A mower's engine (16 kg) and generator (5 kg) stand on this plate, which rises and falls with them; 600 a year. Datum: crankshaft axis and the plate's top face. The engine has four M8 bolts on a 203 mm circle, at 45°, and an 84 mm boss below its foot. The generator's axis is 235 behind, with a 60 mm pilot and M8 bolts at ±52 both ways; it must slide 14 forward and 8 back for the belt, which pulls 300 N. The belt's pulleys run 21 to 41 below the face, and the belt must be shut in at front and rear. Side walls, 5 thick and welded to the plate, stand 190 apart inside, turn inward at 45° from 68 ahead and end 314 behind. A cover lies 71 below. Lift arms swing 85.5 to 93.5 from the middle; they dip below the face from 240 behind, and reach 25 below it at the rear end. Everything must stay between 135 ahead and 325 behind.

Both machines bolt to one flat face, so their shafts stay parallel for the belt. I use 5 mm S235, laser-cut, with both ends bent down. The end flanges stop 0.5 mm above the cover and close the belt space, but for a gap of 17 × 32 mm at each rear corner, through which the lift arm runs. Above each arm the plate is open too, 17 mm wide and 99 mm long. So the belt is not shut in at the rear as it must be, and cuttings can get in. A trough of 3 mm sheet must be welded in under each arm, from where the plate narrows to the rear flange: its inner side under the plate's edge, its front end closed, and its floor 32 mm below the top face, which leaves 7 mm under the arm's lowest dip. Until then the belt space must be cleaned out whenever the belt is checked. The flanges stand 103 mm ahead of the crankshaft and 319 behind.

The plate fills the 190 mm between the side walls and follows their 45° turn at the nose. From 215 mm behind the crankshaft it narrows to 156 mm, which leaves 7.5 mm beside each lift arm. The rear flange widens again to 200 mm, but only from 32 mm below the top face, under the arms' lowest dip.

The engine gets an 85 mm opening and four 9 mm holes. The generator gets a 60.6 mm wide slot for its pilot and four slots of 9 × 31 mm, which give the 22 mm of belt travel.

The part in build123d (millimetres):

```python
"""Engine plate. Engine and generator stand on it; its end flanges shut the belt in, but for the lift arms' gaps.

The front is -Y and Z runs up; the crankshaft's axis stands at Y = 15, and the plate's top face at Z = 170.
"""

from math import cos, radians, sin
from build123d import *

SUB = Mode.SUBTRACT
SIDES = (1, -1)
HEAVY = 5
CLEAR = {3: 3.4, 4: 4.5, 5: 5.5, 6: 6.6, 8: 9, 10: 11}
WELD_GAP = 0.5
DECK_TOP = 185
CRANK_Y, ENGINE_PCD, ENGINE_OPENING, SUMP = 15, 203, 85, 15
PLATE_TOP, CARRIER_Y, CHEEK_X = DECK_TOP - SUMP, (-88, 334), 95
PLATE_UNDER = PLATE_TOP - HEAVY
CHEEK_KNEE = -53
NOSE_HALF = 62
TAIL_HALF, TAIL_FROM, TAIL_WING_Z = 78, 230, 138  # the lift arms swing beside the plate's tail
HOOD_T = 2
HOOD_Z = 97
HOOD_TOP = HOOD_Z + HOOD_T
GENERATOR_Y = 250
GENERATOR_BOLTS = [(sx * 52, sy * 52) for sx in SIDES for sy in SIDES]
GENERATOR_PILOT = 60
SLACKEN, TAKE_UP = 14, 8  # the generator slides forward to free the belt, and back as it stretches


def at_x(x):
    return Plane.YZ.offset(x)


def at_y(y):
    return Plane.XZ.offset(-y)


def at_z(z):
    return Plane.XY.offset(z)


def polar(r, angle):
    return r * cos(radians(angle)), r * sin(radians(angle))


def circle_of(d, count, start=0):
    return [polar(d / 2, start + 360 / count * k) for k in range(count)]


def moved(spots, dx, dy):
    return [(x + dx, y + dy) for x, y in spots]


def outline(plane, points):
    """A polygon; a third number rounds that corner."""
    with BuildSketch(plane) as sketch:
        Polygon(*[p[:2] for p in points], align=None)
        for u, v, radius in (p for p in points if len(p) > 2 and p[2]):
            fillet(sketch.vertices().sort_by_distance((u, v, 0))[0], radius)
    return sketch.sketch


def pane(plane, u, v, radius=0):
    """A rectangle between two spans."""
    return outline(plane, [(u[0], v[0], radius), (u[1], v[0], radius), (u[1], v[1], radius), (u[0], v[1], radius)])


def discs(plane, spots, d):
    with BuildSketch(plane) as sketch:
        with Locations(*spots):
            Circle(d / 2)
    return sketch.sketch


def slots(plane, spots, long, wide, angle=0):
    with BuildSketch(plane) as sketch:
        with Locations(*spots):
            SlotOverall(long, wide, rotation=angle)
    return sketch.sketch


def folded(plane, line, t, radius=None):
    """The section of a sheet whose middle follows the line, with a bend at each corner."""
    radius, points = radius or t, [Vector(p) for p in line]
    ways = [(b - a).normalized() for a, b in zip(points, points[1:])]
    left, right = [], []
    for point, before, after in zip(points, ways[:1] + ways, ways + ways[-1:]):
        turn = before.cross(after).Z
        out = Vector(0, 0, 1).cross(before + after) * (t / 2 / (1 + before.dot(after)))
        for side, sign in ((left, 1), (right, -1)):
            corner = point + out * sign
            side.append((corner.X, corner.Y, 0 if abs(turn) < 1e-9 else radius if turn * sign > 0 else radius + t))
    return outline(plane, left + right[::-1])


def block(x, y, z, radius=0, along="z", mode=Mode.ADD):
    """A block between three spans; its edges along one axis are rounded."""
    sketch, span = {"x": lambda: (pane(at_x(x[0]), y, z, radius), x), "y": lambda: (pane(at_y(y[1]), x, z, radius), y),
                    "z": lambda: (pane(at_z(z[0]), x, y, radius), z)}[along]()
    extrude(sketch, span[1] - span[0], mode=mode)


def boss(z0, z1, d, spot=(0, 0), mode=Mode.ADD):
    extrude(discs(at_z(z0), spot if isinstance(spot, list) else [spot], d), z1 - z0, mode=mode)


def both(half):
    return -half, half


ENGINE_BOLTS = circle_of(ENGINE_PCD, 4, 45)


def travel_slots(z, spots, wide, forward, back):
    """Slots in which a round part at each spot can go so far forward and back."""
    return slots(at_z(z), moved(spots, 0, (back - forward) / 2), wide + forward + back, wide, 90)


def mirrored_across(half):
    """An outline that is alike left and right."""
    return half + [(-p[0], *p[1:]) for p in half[::-1]]


(front, rear), z, low, bend = CARRIER_Y, PLATE_TOP - HEAVY / 2, HOOD_TOP + WELD_GAP, 2 * HEAVY
knee = CHEEK_KNEE + 1.5
plan = [(CHEEK_X - knee + front + bend, front + bend), (CHEEK_X, knee, 8), (CHEEK_X, TAIL_FROM), (TAIL_HALF, TAIL_FROM, 5), (TAIL_HALF, rear - bend)]
with BuildPart() as part:
    extrude(outline(at_z(PLATE_UNDER), mirrored_across(plan)), HEAVY)
    for end, half in ((front + HEAVY / 2, NOSE_HALF), (rear - HEAVY / 2, TAIL_HALF)):
        extrude(folded(at_x(0), [(end, low), (end, z), (CRANK_Y, z)], HEAVY), half, both=True)
    block(both(CHEEK_X + HEAVY), (rear - HEAVY, rear), (low, TAIL_WING_Z))
    boss(PLATE_UNDER, PLATE_TOP, ENGINE_OPENING, (0, CRANK_Y), SUB)
    boss(PLATE_UNDER, PLATE_TOP, CLEAR[8], moved(ENGINE_BOLTS, 0, CRANK_Y), SUB)
    for spots, wide in (([(0, 0)], GENERATOR_PILOT + 0.6), (GENERATOR_BOLTS, CLEAR[8])):
        extrude(travel_slots(PLATE_UNDER, moved(spots, 0, GENERATOR_Y), wide, SLACKEN, TAKE_UP), HEAVY, mode=SUB)

result = part.part
```
